Each end of a servo motor's stator stack needs a piece that keeps the coils' end turns off the steel. Heights are from the stack's end face.

- Stack: bore 35.8; nine teeth 6 wide, one every 40°, with roots 27.6 from the axis. Three holes of 1.7 lie on a 57 circle, behind every third tooth.
- A needle winds 0.475 wire round each tooth, pulling it tight over this piece. Slot wedges are pushed in endwise afterwards, just outside the tooth tips; their outer faces lie 19.85 out along each tooth.
- A liner of 0.25 film covers each slot's walls and runs 3 past the stack at both ends, through this piece. Its lips lie on the tooth tips, under the wedges.
- Creepage from wire to stack: at least 3 mm, on a 325 V supply.
- The housing round it is earthed, with a bore of 60 at its narrower end.
- A rotor 34.8 across turns inside.
- Within 40 across, nothing may stand higher than 7.8.
- Winding heat: about 130 °C.
- Two a motor, 6,000 a year; one shape must serve both ends.

The piece repeats the stack's toothed outline and must stay stiff under tight wire at 130 °C. Glass-filled PPS does that and moulds cleanly in thin sections. At 6,000 a year one simple two-plate mould pays.

The plate is 3 thick, which gives the creepage directly. It is 59 across, to enter the 60 bore, and its own bore is 36.2, just behind the stack's.

A fence stands on each tooth, 1.6 thick and 4 high. It holds the turns away from the rotor, and its outer face is 19.85 from the axis, so no wire slips into the wedge's way. Its top is at 7, under the limit. A rim 7 high at the outside screens the end turns from the earthed housing.

Three tapered pegs, 1.6 at the root and 2.5 long, fit the stack's holes and hold the plate in line until the coils bind it. Fences and rim have 1° of draft.

Where the wire turns over each tooth, a square edge can cut its enamel and short its turns. Both edges of each tooth, on the coil's side of the plate, are therefore rounded by 0.5; the fences stand 0.6 in from them and leave room for it. The round runs on along each slot's floor, where the rim's foot reaches down into it. The liner bends over the round with the wire and still ends 3 from the steel, measured along the surface, so the creepage holds.

The part in build123d (millimetres):

```python
"""End insulator."""

import math
from build123d import *

DRAFT = 1
STATOR_BORE = 35.8
TEETH, TOOTH_W, TOOTH_TIP, TOOTH_ROOT = 9, 6, 19.1, 27.6
SLOT_FLOOR, SLOT_MOUTH, SLOT_R = 27.9, 4.5, 0.6  # the stack's slots, which this piece repeats
PEGS = 3
PEG_CIRCLE = 57
PEG_D = 1.6
PEG_L = 2.5
LINER_T = 0.25
WING_T = 0.5
INSULATOR_D, INSULATOR_T = 59, 3  # 3 of creepage from the end turns to the stack
FENCE_H, FENCE_T, RIM_H, RIM_T = 4, 1.6, 7, 1.4
WIRE_R = 0.5  # where the tight wire turns over the teeth; the fences stand SLOT_R in from these edges
HIGH = (Align.CENTER, Align.CENTER, Align.MAX)


def tan(angle):
    return math.tan(math.radians(angle))


def polar(radius, angle):
    return radius * math.cos(math.radians(angle)), radius * math.sin(math.radians(angle))


def section(*corners):
    """Half a section to revolve about z: corners (diameter, z), or (diameter, z, fillet)."""
    with BuildSketch(Plane.XZ) as half:
        Polygon(*[(c[0] / 2, c[1]) for c in corners], align=None)
        for d, z, radius in (c for c in corners if len(c) == 3):
            fillet(half.vertices().sort_by_distance((d / 2, z, 0))[0], radius)
    return half.sketch


HALF_SLOT = 180 / TEETH


def slot_corners():
    """One slot about the x axis, from the tip of one tooth round to the tip of the next."""
    c, s = polar(1, HALF_SLOT)
    flank = [(u * c + TOOTH_W / 2 * s, u * s - TOOTH_W / 2 * c) for u in (TOOTH_TIP, TOOTH_ROOT)]
    upper = [((TOOTH_TIP - SLOT_MOUTH / 2 * s) / c, SLOT_MOUTH / 2), *flank]
    return [*upper, (SLOT_FLOOR, 0), *[(x, -y) for x, y in upper[::-1]]]


def toothed_ring(outside, bore):
    """The stator's section, with a tooth on the x axis."""
    corners = slot_corners()
    with BuildSketch() as slot:
        Polygon(*[(STATOR_BORE / 2 - 1, SLOT_MOUTH / 2), *corners, (STATOR_BORE / 2 - 1, -SLOT_MOUTH / 2)][::-1], align=None)
        fillet([slot.vertices().sort_by_distance(at)[0] for at in corners[1:-1]], SLOT_R)
    with BuildSketch() as ring:
        Circle(outside / 2)
        Circle(bore / 2, mode=Mode.SUBTRACT)
        with PolarLocations(0, TEETH, HALF_SLOT):
            add(slot.sketch, mode=Mode.SUBTRACT)
    return ring.sketch


LINER_LIP = TOOTH_TIP + LINER_T  # the lips' upper face, along the tooth
WING = LINER_LIP + WING_T  # the upper face of the wedge's wings

with BuildPart() as insulator:
    extrude(toothed_ring(INSULATOR_D, STATOR_BORE + 0.4), amount=INSULATOR_T)
    # The teeth's long edges are rounded for the wire; the round runs on along the slots' floors, so the rim comes later and starts lower
    flanks = insulator.edges().filter_by(GeomType.LINE).group_by(Axis.Z)[-1].sort_by(SortBy.LENGTH)[-2 * TEETH:]
    fillet(flanks, WIRE_R)
    # Fences keep the turns clear of the rotor and of the wedges' way in, and a rim screens them from the housing
    with BuildSketch(Plane.XY.offset(INSULATOR_T)):
        with PolarLocations(WING - FENCE_T / 2, TEETH):
            Rectangle(FENCE_T, TOOTH_W - 2 * SLOT_R)
    extrude(amount=FENCE_H, taper=DRAFT)
    lean, top = 2 * RIM_H * tan(DRAFT), INSULATOR_T + RIM_H
    revolve(section((INSULATOR_D - 2 * RIM_T, INSULATOR_T - WIRE_R), (INSULATOR_D, INSULATOR_T), (INSULATOR_D - lean, top), (INSULATOR_D - 2 * RIM_T + lean, top)), Axis.Z)
    with PolarLocations(PEG_CIRCLE / 2, PEGS):
        Cone(PEG_D / 2 - 0.2, PEG_D / 2, PEG_L, align=HIGH)

result = insulator.part
```
